The axle of a robot's hub motor stands still in a slot of its suspension beam. This part closes the slot from below, and keeps the axle from turning or sliding.

- Datum: the middle of the flat on the axle's underside. The axle is 16 mm thick; the flat lies 7 mm from its axis and is 24.4 mm long.
- The beam's lower face is 0.2 mm above the flat and 25 mm wide along the axle. A brake stands against one side of it, so nothing may project there.
- M5 threads in the beam: 13 mm to either side of the axle, 5 mm either way along it.
- Torque on the axle: 10 N m peak, in both directions.
- The motor must come out for service when this part is off.
- 400 a year.

To hold the axle I press a flat plate on its flat. Four M5 screws at 1.5 N m pull about 1.5 kN each, 6 kN together. The flat is 7.7 mm wide, so the axle would have to roll over an edge 3.8 mm from the middle: 6 kN × 3.8 mm = 23 N m before friction, over twice the peak.

That clamping bends the plate. Half the force, 3 kN, acts 13 mm from the middle, and with the pressure spread over the flat the moment is 33 N m. A section of 24 × 6 mm then sees about 230 MPa. That calls for steel: S355 holds it, and the 5052 sheet we fold elsewhere would yield. At 4 mm even this steel would yield.

The width of 24 mm drops into the 24.4 mm flat, so the plate's edges also stop the axle from sliding. It is a laser-cut rectangle, 42 mm long, deburred by tumbling and zinc plated.

The model, in OpenSCAD:

```openscad
/*
Axle cap. Its upper face, z = 6, lies on the axle's flat; x runs across the axle, y along it.

Its four screws are tightened to 1.5 N m: 6 kN on the flat, which needs 2.6 kN at peak torque, before friction.
*/

$fn = 96;

eps = 0.01;

clear_5 = 5.5;
cap = [42, 24, 6];
cap_screw = [13, 5];
sides = [-1, 1];  // either way along the axle
ends = [-1, 1];  // either side of it

module four(x, y) {
    for (s = sides, e = ends)
        translate([e * x, s * y])
            children();
}

module rounded_rectangle(x, y, r) {
    offset(r)
        square([x - 2 * r, y - 2 * r], center = true);
}

difference() {
    linear_extrude(cap[2])
        rounded_rectangle(cap[0], cap[1], 4);
    four(cap_screw[0], cap_screw[1])
        translate([0, 0, -eps])
            cylinder(d = clear_5, h = cap[2] + 2 * eps);
}
```
